- Where a gripper's jaw beam is screwed to its carrier, the beam's wall is only 3 mm of stainless 304. This piece backs the wall under a pair of M8 screws.
- Datum: midway between the two screws, which stand 32 mm apart, one above the other.
- Inside the beam, a floor strip lies 33 mm below the datum and the top wall 39 mm above, with a 3 mm corner radius.
- The next pair of screws can be as near as 38 mm, with a piece of its own. A cross wall may stand 18 mm to one side.
- Each grip pulls about 1.7 kN on the worst screw, and the jaw closes thousands of times a week.
- Becomes part of a welded jaw near open food.
- 1,200 a year.

The thin wall would flex under the screw heads at every grip and crack in time. A thick pad welded inside spreads the pull towards the beam's floor and cross wall.

I cut it by laser from 10 mm stainless 304, the same steel as the beam, so it welds cleanly and is passivated with the finished jaw. Two 9 mm holes pass the M8 screws.

Its neighbours set the outline. It is 36 mm wide, which leaves 2 mm between two pieces at the closest screws and brings the edge against the cross wall. It stands on the floor strip and is 69 mm high, ending 3 mm below the top wall so that it misses the bend's radius. The corners have a 2 mm radius. It is symmetrical left to right, so one shape serves all four places.

The model, in CadQuery:

```python
"""Beam doubler."""

import cadquery as cq

CLEAR = {4: 4.5, 5: 5.5, 6: 6.6, 8: 9, 10: 11, 12: 13.5, 14: 15.5, 16: 17.5, 20: 24}  # ISO 273
CARRIAGE_SCREWS = [(u, v) for u in (-25, 95) for v in (-16, 16)]
DOUBLER = (-18, 18, -33, 36, 2)  # u0, u1, v0, v1, corner radius
DOUBLER_THICK = 10

u0, u1, v0, v1, r = DOUBLER

result = (
    cq.Workplane("XY")
    .box(u1 - u0, v1 - v0, DOUBLER_THICK, centered=False)
    .translate((u0, v0, 0))
    .edges("|Z")
    .fillet(r)
)

bores = (
    cq.Workplane("XY")
    .pushPoints([(0, v) for _, v in CARRIAGE_SCREWS[:2]])
    .circle(CLEAR[8] / 2)
    .extrude(DOUBLER_THICK)
)

result = result.cut(bores)
```
